The housing is the middle of a 60 mm square servo motor: it grips the stator, sheds its heat and joins two end plates 88 mm apart. From its front face, a 53 mm spigot enters 3.5 mm, the 54.09 mm steel stator sits from 19 to 69 mm, and a 54 mm spigot enters the rear. Across the axis, four M3 tie screws run through at (17, 26.5) mm and quarter turns, 2 mm dowels enter both ends at (-12, -27.4), and 8.5 mm mounting-screw heads sit at (±24.75, ±24.75). On top come two M3 cap screws outside the cap's gasket (67.5 mm back, 13 mm either side), a 2 mm stator pin (66.5), an M3 earth screw (76.2, 12.3 aside) and a plug 16 mm wide (81.7). The stator must hold 3.82 N m at 100 °C; 50,000 a year.

Everything that runs the full length suits an extrusion, so I saw the housing from a 6063-T6 section. The section brings the four 3.4 mm screw channels and the corner recesses, which start 20 mm from the axis and clear the mounting heads by 0.4 mm.

The bore is extruded at 52 mm, then bored to 54 mm for the stator and 53 mm in front, in one chucking, so both ends and the stator share an axis. The step at 19 mm stops the stator. Cold, the fit is 0.09 mm tight. At 100 °C aluminium outgrows steel by 54 × 11×10⁻⁶ × 80 = 0.05 mm, so nearly half remains.

The wall over the stator is 3 mm at the middle of each side. A 17.6 × 8 mm window admits the plug. The cap screws' holes are blind, 4.9 mm deep, because water can follow threads that lie outside the gasket.

CAD program (CadQuery, mm):

```python
"""Housing. Z runs to the rear from its front face, with Y up. Names that end in _at count from the motor's mounting face, 7 in front of that."""

from math import radians, tan
import cadquery as cq

frame = 60
corner_recess, corner_r, corner_edge_r = 20, 5, 1.5  # room for the mounting screws
tie_spot = (17, 26.5)  # one of four, a quarter turn apart
dowel_spot = (-12, -27.4)
dowel_d = 2
dowel_depth = 3.5
m3_clear, m3_core = 3.4, 2.5
lead_in = 0.5
flange_t = 7
housing_at, housing_length = flange_t, 88
fine_ribs, fine_rib_from, fine_rib_pitch, fine_rib_r, fine_rib_depth = 9, 10, 1, 0.35, 0.25
front_register_d, stator_seat_d = 53, 54
window_at, window_length, window_w, window_r = 87, 8, 17.6, 2.2
stator_pin_at = 73.5
stator_pin_d = 2
earth_at, earth_y = 83.2, 12.3  # under the power cap, on a spot that is masked from the paint
cap_screw_at, cap_screw_y, cap_drill_depth, cap_tap_depth = 74.5, 13, 4.9, 4.1
stack_at = 26
earth_screw_d = 3


def lean(depth, angle):
    """How far a drafted wall moves over that depth."""
    return depth * tan(radians(angle))


def pinwheel(spot):
    """The four places of a spot, a quarter turn apart."""
    x, y = spot
    return [(x, y), (-y, x), (-x, -y), (y, -x)]


def turned(points):
    """A closed outline of (radius, z), revolved about Z."""
    return cq.Workplane("XZ").polyline(points).close().revolve(360, (0, 0), (0, 1))


def drilled(d, depth, thread=0, thread_depth=0, mouth=0):
    """A blind hole down from z = 0 with the drill's point, its thread at the major diameter, and a countersunk mouth."""
    top = (thread or d) / 2
    rim = [(mouth / 2, 0), (top, top - mouth / 2)] if mouth else [(top, 0)]
    step = [(top, -thread_depth), (d / 2, -thread_depth)] if thread else []
    return turned([(0, 0), *rim, *step, (d / 2, -depth), (0, -depth - lean(d / 2, 31))])


# The square with recessed corners
housing = (
    cq.Workplane("XY")
    .rect(frame, 2 * corner_recess)
    .extrude(housing_length)
    .union(cq.Workplane("XY").rect(2 * corner_recess, frame).extrude(housing_length))
)
housing = housing.edges("|Z and (<X or >X or <Y or >Y)").fillet(corner_edge_r)
inner = corner_recess + 1
housing = (
    housing.edges("|Z")
    .edges(cq.selectors.BoxSelector((-inner, -inner, -1), (inner, inner, housing_length + 1)))
    .fillet(corner_r)
)

# The extruded section: two bands of fine ribs on the left and two on the right, and four channels for the tie screws
groove_x = frame / 2 + fine_rib_r - fine_rib_depth
grooves = [
    (side * groove_x, up * (fine_rib_from + k * fine_rib_pitch))
    for side in (1, -1)
    for up in (1, -1)
    for k in range(fine_ribs)
]
housing = housing.cut(cq.Workplane("XY").pushPoints(grooves).circle(fine_rib_r).extrude(housing_length))
housing = housing.cut(cq.Workplane("XY").pushPoints(pinwheel(tie_spot)).circle(m3_clear / 2).extrude(housing_length))

# stepped bore with a lead-in at both ends
stator_stop = stack_at - housing_at
housing = housing.cut(
    turned(
        [
            (0, housing_length),
            (stator_seat_d / 2 + lead_in, housing_length),
            (stator_seat_d / 2, housing_length - lead_in),
            (stator_seat_d / 2, stator_stop),
            (front_register_d / 2, stator_stop),
            (front_register_d / 2, lead_in),
            (front_register_d / 2 + lead_in, 0),
            (0, 0),
        ]
    )
)

# window for the phase plug
top = cq.Plane(origin=(0, frame / 2, 0), xDir=(-1, 0, 0), normal=(0, 1, 0))
window = (
    cq.Workplane(top)
    .center(0, window_at - housing_at)
    .rect(window_w, window_length)
    .extrude(-frame / 4)
    .edges("|Y")
    .fillet(window_r)
)
housing = housing.cut(window)

# stator pin and earth screw
housing = housing.cut(
    cq.Workplane(top)
    .moveTo(0, stator_pin_at - housing_at)
    .circle(stator_pin_d / 2)
    .moveTo(-earth_y, earth_at - housing_at)
    .circle(earth_screw_d / 2)
    .extrude(-frame / 4)
)

# power cap screws
cap_hole = drilled(m3_core, cap_drill_depth, 3, cap_tap_depth).rotate((0, 0, 0), (1, 0, 0), -90)
for x in (cap_screw_y, -cap_screw_y):
    housing = housing.cut(cap_hole.translate((x, frame / 2, cap_screw_at - housing_at)))

# dowels, rear and front
dowel_hole = drilled(dowel_d + 0.1, dowel_depth + 0.5, mouth=dowel_d + 0.6)
housing = housing.cut(dowel_hole.translate((*dowel_spot, housing_length)))
housing = housing.cut(dowel_hole.rotate((0, 0, 0), (1, 0, 0), 180).translate((*dowel_spot, 0)))

result = housing
```
